Before measuring, a coordinate measuring machine touches a reference sphere to learn where its stylus tip is. This post holds the sphere above the table.

- Below: a 16 mm thick steel base with an M8 thread right through it. Nothing may stick out underneath, where the base lies on the table.
- Above: the sphere's stem has an M6 thread 10 mm long and a 12 mm seat. The sphere's centre is 30 mm above that seat.
- The sphere's centre should be 170 to 210 mm above the table, well inside the probe's reach.
- The probe pushes sideways with up to 0.3 N. The post may let the sphere move by less than 0.5 micron.
- It is handled daily with bare hands.
- One per machine; 200 a year.

Bending sets the diameter. With 0.3 N acting 175 mm above the base, a 22 mm steel bar gives 0.3 x 175³/(3 x 210,000 x 11,500) = 0.22 micron. A 14 mm bar would give 1.4 microns and fail. Aluminium at 22 mm would give about 0.7, so it is C45 steel, blackened and oiled against finger marks and rust. The black layer alone holds off little rust, so the post is wiped with oil again when hands have rubbed it dry.

A height of 145 mm puts the sphere's centre at 16 + 145 + 30 = 191 mm. The top 25 mm tapers to 14 mm, just wider than the stem's seat, and has an M6 thread 12 mm deep.

The M8 stud is turned in one piece with the post, so there is one joint less to work loose. It is 14 mm long and ends 2 mm short of the base's underside. A 3 mm undercut behind its thread lets the broad shoulder pull down flat on the base, and that shoulder keeps the post from rocking.

Sharp edges round the shoulder and round the top could cut a bare hand, so both have a 0.3 mm chamfer. The top keeps a flat 13.4 mm wide for the stem's 12 mm seat.

The model, in CadQuery:

```python
"""Sphere post. z points up from its shoulder, which sits on top of the base, 16 mm above the table."""

import math
import cadquery as cq

SPHERE_POST_H = 145
PITCH = {2: 0.4, 3: 0.5, 4: 0.7, 5: 0.8, 6: 1, 8: 1.25, 10: 1.5, 16: 2}


def turned(profile):
    """Revolves (radius, z) points about the z axis."""
    return cq.Workplane("XZ").polyline(profile).close().revolve(360, (0, 0, 0), (0, 1, 0))


def tapped(size, depth):
    """Cutter for a blind tapped hole, entered at the origin and going down."""
    r, core = size / 2, (size - PITCH[size]) / 2
    drill_depth = depth + 3 * PITCH[size]
    return turned([(0, 0), (r, 0), (r, -depth), (core, -depth), (core, -drill_depth),
                   (0, -drill_depth - core * math.tan(math.radians(20)))])


SPHERE_POST_STUD = 14

# Shoulder and top are chamfered by 0.3 for bare hands
piece = turned([(0, -SPHERE_POST_STUD), (3, -SPHERE_POST_STUD), (4, 1 - SPHERE_POST_STUD), (4, -3), (3, -3), (3, 0), (10.7, 0), (11, 0.3),
                (11, SPHERE_POST_H - 25), (7, SPHERE_POST_H - 0.3), (6.7, SPHERE_POST_H), (0, SPHERE_POST_H)])
piece = piece.cut(tapped(6, 12).translate((0, 0, SPHERE_POST_H)))

result = piece
```
